This upright part slides along a robot's beam and guides a vertical arm. Measure (y, z) from the arm's middle line at the beam's mid-height. Behind it are four size 15 guide blocks (34 wide, M4 at 26 x 26) at y = 10 and 95, z = ±48; in front are two for the arm at (0, -88) and (0, 95). A 60 mm reducer passes through at (120, 125), its carrier on M6 at 56 x 56. M6 also hold an idler carrier in front at (52.5, 57) and (52.5, 85), and behind it a drive plate at (9, 95) and (35, 95) and a buffer bar at y = -7, 28 and 63, z = 13. An M8 x 1 switch sits at (120, -18). In front, M3 hold a flat switch at (31, -35) and (31, -27), and an M4 holds a cable clip at (45, 145). Top and bottom edges take M8 and M6 buffer studs at y = 0; the top also takes a mast on M5 at y = 68, 82 and 140. A cover needs M4 at z = 142 and -27 in the outer edge. The belts pull 632 N up or down and 318 N sideways. Overhauled often; 300 a year.

Guides lie on both faces, so the faces must be parallel and each needs its own shoulders. The outline, 180.5 x 282 mm, is laser-cut from S235. Both faces are then milled down to 15 mm, leaving ribs 2 mm high: above the upper rear blocks, and beside the arm's blocks.

The M8 buffer stud in the edge sets the thickness, as 15 mm leaves 3.5 mm on each side of it. Steel is heavier than aluminium, but its threads stand being undone at every overhaul.

Screws for one face pass under parts on the other. Their heads therefore sink 7 mm, so the arm's upper block can cover a drive-plate screw. M4 x 12 screws then reach 4 mm into the guide blocks.

A 61 mm hole lets the reducer through and leaves 6.5 mm to the top edge. Below it the outline steps inward, where nothing needs the metal.

The model, in build123d:

```python
"""Runner slide plate."""

import math
from collections import namedtuple
from types import SimpleNamespace as Sizes
from build123d import *

X, Y, Z = Vector(1, 0, 0), Vector(0, 1, 0), Vector(0, 0, 1)
BOTH = (-1, 1)
PITCH = {3: 0.5, 4: 0.7, 5: 0.8, 6: 1.0, 8: 1.25}
CORE = {3: 2.5, 4: 3.3, 5: 4.2, 6: 5.0, 8: 6.8}
CLEAR = {3: 3.4, 4: 4.5, 5: 5.5, 6: 6.6, 8: 9, 12: 13.5}
SINK = {4: 8.2, 5: 9.5, 6: 11, 8: 14}
THIN = 1.5
BUFFER, LARGE_BUFFER, BUFFER_STUD = Sizes(d=20, l=30, stud=6), Sizes(d=30, l=40, stud=8), 10  # polyurethane: 21 and 62 J at half their length
GUIDE_15 = Sizes(w=15, h=15, waist=11, hole=4.5, head=7.5, sink=5.3, top=28, gap=4.3, wide=34, long=61.4, steel=39.4, bx=26, by=26, screw=4, deep=5)
SHOULDER = 2
MOUNT_T = 12
PULLEY_AT = 15
SMALL = Sizes(  # 60 mm frame and HTD 5M belt
    name="Small", frame=60, length=84, adapter=30, pilot=40, circle=52, screw=5, shaft=14, key=5, key_l=16, key_depth=3, set_screw=(5, 10),
    motor_pilot=50, motor_circle=70, motor_shaft=14, motor_shaft_l=30, hub=40, hub_screw=12,
    pitch=5, teeth=30, outside=46.6, flange=51, width=15, band=1.7, tooth=2.1, groove=3.2,
    idler=50, bearing="6900", bore=10, ring=13.8, race=22, race_w=6, lip=2, circlip=(23, 1), axle_screw=(6, 30), axle_hole=6.6,
    clamp_l=30, clamp_w=32, grip_t=6, clamp_t=10, clamp_sink=0, clamp_holes=(20, 24), clamp_screw=(4, 16), pull_screw=5)
BELT_BITE = 0.2  # the belt's tension presses its soft back so far onto the idlers
Chain = namedtuple("Chain", "w h r bend sag fixed moving side lanes")
SLIDE_LANES = {"lift encoder": (5, 11.5, -4), "kick encoder": (5, 11.5, 4), "lift motor": (6, 5, -4), "kick motor": (6, 5, 4), "arm switch": (3, -1, -4), "kick switch": (3, -1, 4),
               "tube 1": (4, -5.5, -4), "tube 2": (4, -5.5, 4), "hand": (3, -10.5, 0)}
RUNNER_KICK_CHAIN = Chain(34, 24, 85, 85, 0, 110, 50, -1, SLIDE_LANES)  # behind the kick beam
RUNNER_CHAIN = Chain(34, 24, 77, 77, 0, 586, 209, 1, {"tube 1": (4, 6, 0), "tube 2": (4, 0, 0), "hand": (3, -6, 0)})
KICK_H = 120
KICK_RAIL_Z = 48
KICK_STOP_Z = 13
KICK_BELT_Z = KICK_H / 2 + SMALL.clamp_w / 2
KICK_TRAY_Z = -8
RUNNER_KICK_BEND = (-181, -369, KICK_TRAY_Z + RUNNER_KICK_CHAIN.h / 2 + RUNNER_KICK_CHAIN.r)
ARM_W, ARM_D, SLIDE_T = 30, 40, 15
SLIDE_FRONT = -ARM_W / 2 - GUIDE_15.top
SLIDE_BACK = SLIDE_FRONT - SLIDE_T
SLIDE_MID = SLIDE_FRONT - SLIDE_T / 2
RUNNER = Sizes(name="Runner", y=-419, way=1, kick_root=22, chain=RUNNER_CHAIN, chain_x=53, kick_chain=RUNNER_KICK_CHAIN, kick_bend=RUNNER_KICK_BEND)
SLIDE_TOP, SLIDE_BOTTOM, SLIDE_INNER, RIB_W = 162, -120, 22, 5
COVER_WIDE = 160
COVER_NARROW = 140
COVER_SCREWS, MAST_SCREWS = [(COVER_WIDE, 142), (COVER_NARROW, -27)], (68, 82, 140)
SLIDE_EDGE = [(-SLIDE_INNER, SLIDE_BOTTOM, 3), (42, SLIDE_BOTTOM, 3), (42, -73, 8), (104, -73, 4), (COVER_NARROW - THIN, -37, 4), (COVER_NARROW - THIN, 59, 8), (COVER_WIDE - THIN, 76, 4),
              (COVER_WIDE - THIN, SLIDE_TOP, 3), (-SLIDE_INNER, SLIDE_TOP, 3)]
KICK_BLOCKS, LIFT_BLOCKS, SLIDE_SINK = [(v, s * KICK_RAIL_Z) for v in (10, 95) for s in BOTH], (-88, 95), 7
BUFFER_BAR_Y = 28
BUFFER_BAR_HOLES = (-35, 0, 35)
KICK_SWITCH = (120, -18)
ARM_SWITCH = (31, -48)
ARM_SWITCH_HOLES = (13, 21)
CLIP_AT = (45, 145)
LIFT_MOTOR = (120, 125)
LIFT_IDLERS = (19, 89)
REDUCER_HOLE = 61
LIFT_BELT_BACK = ARM_D / 2 + SMALL.grip_t + SMALL.band
LIFT_PLATE_HOLES = 56
IDLER_BAR_HOLES = 28
IDLER_BAR_AT = (LIFT_BELT_BACK + SMALL.idler / 2 - BELT_BITE, LIFT_MOTOR[1] - sum(LIFT_IDLERS) / 2)
KICK_PLATE_HOLES = 26
KICK_FACE = KICK_BELT_Z + PULLEY_AT + (SMALL.width + 5) / 2


def grid(du, dv, about=(0, 0)):
    return [(about[0] + a * du / 2, about[1] + b * dv / 2) for a in (BOTH if du else (0,)) for b in (BOTH if dv else (0,))]


def on_x(x, points):
    return [(x, y, z) for y, z in points]


def frame(at, z=Z, x=None):
    return Location(Plane(at, x_dir=x or (Y if abs(Vector(z).X) > 0.9 else X), z_dir=z))


def outline(corners):
    """A face from corners (u, v) or (u, v, radius)."""
    spots, edges, ends = [Vector(c[0], c[1]) for c in corners], [], []
    for k, corner in enumerate(corners):
        here = spots[k]
        back, on = (spots[k - 1] - here).normalized(), (spots[(k + 1) % len(spots)] - here).normalized()
        if len(corner) < 3:
            ends.append((here, here))
            continue
        r, half = corner[2], math.radians(back.get_angle(on)) / 2
        ends.append((here + back * (r / math.tan(half)), here + on * (r / math.tan(half))))
        edges.append(Edge.make_three_point_arc(ends[-1][0], here + (back + on).normalized() * (r / math.sin(half) - r), ends[-1][1]))
    edges += [Edge.make_line(a[1], b[0]) for a, b in zip(ends, ends[1:] + ends[:1]) if (a[1] - b[0]).length > 1e-6]
    face = Face(Wire(edges))
    return face if face.normal_at().Z > 0 else -face


def rectangle(us, vs, r=0):
    return outline([(u, v, r) if r else (u, v) for u, v in ((us[0], vs[0]), (us[1], vs[0]), (us[1], vs[1]), (us[0], vs[1]))])


def span(size, middle=0):
    return middle - size / 2, middle + size / 2


def along_x(xs, *faces, mode=Mode.ADD):
    """Extrudes sketches (y, z) from one x to another."""
    extrude([Plane.YZ.offset(xs[0]) * f for f in faces], amount=xs[1] - xs[0], dir=X, mode=mode)


def bosses(d, points, way, length, mode=Mode.ADD):
    with Locations(*[frame(p, way) for p in points]):
        Cylinder(d / 2, length, align=(Align.CENTER, Align.CENTER, Align.MIN), mode=mode)


def holes(d, points, way, depth):
    bosses(d, points, way, depth, Mode.SUBTRACT)


def blind_taps(size, points, way, depth):
    holes(size, points, way, depth)
    holes(CORE[size], points, way, depth + 2.5 * PITCH[size])


def counterbores(size, points, way, depth, sink):
    holes(CLEAR[size], points, way, depth)
    holes(SINK[size], points, way, sink)


def kick_block_holes():
    return [p for middle in KICK_BLOCKS for p in grid(GUIDE_15.bx, GUIDE_15.by, middle)]


def lift_block_holes():
    return [p for z in LIFT_BLOCKS for p in grid(GUIDE_15.by, GUIDE_15.bx, (0, z))]


def handed(part, arm):
    """Pieces are drawn for the runner arm; the product arm takes their mirror image."""
    if arm.way < 0:
        mirror(part, about=Plane.XZ, mode=Mode.REPLACE)


def kick_plate_screws(arm):
    return grid(KICK_PLATE_HOLES, 0, (arm.kick_root, KICK_FACE - MOUNT_T / 2))


def buffer_bar_screws():
    return [(BUFFER_BAR_Y + y, KICK_STOP_Z) for y in BUFFER_BAR_HOLES]


def arm_switch_screws():
    return [(ARM_SWITCH[0], ARM_SWITCH[1] + z) for z in ARM_SWITCH_HOLES]


arm = RUNNER

edge = GUIDE_15.wide / 2
with BuildPart() as plate:
    along_x((SLIDE_BACK, SLIDE_FRONT), outline(SLIDE_EDGE))
    # Shoulders for the upper kick blocks and the lift blocks
    along_x((SLIDE_BACK - SHOULDER, SLIDE_BACK), *[rectangle(span(GUIDE_15.steel, y), (z + edge, z + edge + RIB_W)) for y, z in KICK_BLOCKS if z > 0])
    along_x((SLIDE_FRONT, SLIDE_FRONT + SHOULDER), *[rectangle((-edge - RIB_W, -edge), span(GUIDE_15.steel, z)) for z in LIFT_BLOCKS])
    holes(REDUCER_HOLE, on_x(SLIDE_BACK, [LIFT_MOTOR]), X, SLIDE_T)
    counterbores(4, on_x(SLIDE_FRONT, kick_block_holes()), -X, SLIDE_T, SLIDE_SINK)
    counterbores(4, on_x(SLIDE_BACK, lift_block_holes()), X, SLIDE_T, SLIDE_SINK)
    counterbores(6, on_x(SLIDE_FRONT, kick_plate_screws(arm) + buffer_bar_screws()), -X, SLIDE_T, SLIDE_SINK)
    holes(6, on_x(SLIDE_BACK, grid(LIFT_PLATE_HOLES, LIFT_PLATE_HOLES, LIFT_MOTOR) + grid(0, IDLER_BAR_HOLES, IDLER_BAR_AT)), X, SLIDE_T)
    holes(8, on_x(SLIDE_BACK, [KICK_SWITCH]), X, SLIDE_T)  # M8 x 1
    blind_taps(3, on_x(SLIDE_FRONT, arm_switch_screws()), -X, 6)
    blind_taps(4, on_x(SLIDE_FRONT, [CLIP_AT]), -X, 8)
    blind_taps(LARGE_BUFFER.stud, [(SLIDE_MID, 0, SLIDE_TOP)], -Z, BUFFER_STUD + 2)
    blind_taps(BUFFER.stud, [(SLIDE_MID, 0, SLIDE_BOTTOM)], Z, BUFFER_STUD + 2)
    blind_taps(5, [(SLIDE_MID, y, SLIDE_TOP) for y in MAST_SCREWS], -Z, 8.5)
    blind_taps(4, [(SLIDE_MID, y - THIN, z) for y, z in COVER_SCREWS], -Y, 8)
    handed(plate.part, arm)

result = plate.part
```
